A ground steel shaft of 1.96 mm turns at 8,500 rpm in the arm of a small quadcopter, carried at each end of a plastic tower by one of these bearings. The tower is 5.2 mm across with a reamed 3 mm hole. At the lower end a gear hub of 4.5 mm diameter pushes up against the bearing with the rotor's thrust, 0.57 N. The gear also loads it sideways with 1 N at full thrust and 1.9 N in short peaks. It runs outdoors in dust. The yearly need is 80.

The load is small but the shaft rubs at 0.87 m/s, so the material must run well on hardened steel. Phosphor bronze does when it is oiled, and 80 pieces are quickly turned from bar. Solid bronze holds no oil of its own and would wear fast if run dry. Each bearing therefore gets a small drop of light machine oil at assembly, and another before each day's flying, after the dust is wiped off.

The bore is 2 mm, which leaves 0.04 mm for the shaft. With the flange it is 3.5 mm long, so the 1.9 N peak presses with 1.9/(2 x 3.5) = 0.27 MPa. The outside is 2.96 mm, which leaves a thin glue line in the 3 mm hole, and the inner end is chamfered to enter it.

A flange of 4.5 x 0.5 mm matches the gear's hub and takes the thrust at about 0.05 MPa, so the plastic tower never rubs. Bore and seat are cut in one chucking to keep them concentric. The thrust face is skimmed in a second.

The model, in build123d:

```python
"""Bush."""

from build123d import *

LEAD_IN = 0.3
BUSH_BORE = 2
BUSH_SEAT = 3
BUSH_D = BUSH_SEAT - 0.04
BUSH_L = 3
BUSH_FLANGE = (4.5, 0.5)
BUSH_PROFILE = ((BUSH_D / 2 - 0.15, BUSH_L), (BUSH_D / 2, BUSH_L - LEAD_IN), (BUSH_D / 2, 0), (BUSH_FLANGE[0] / 2, 0), (BUSH_FLANGE[0] / 2, -BUSH_FLANGE[1]))
profile = [(BUSH_BORE / 2, BUSH_L), *BUSH_PROFILE, (BUSH_BORE / 2, -BUSH_FLANGE[1])]

with BuildPart() as part:
    with BuildSketch(Plane.XZ):
        Polygon(*profile, align=None)
    revolve(axis=Axis.Z)

result = part.part
```
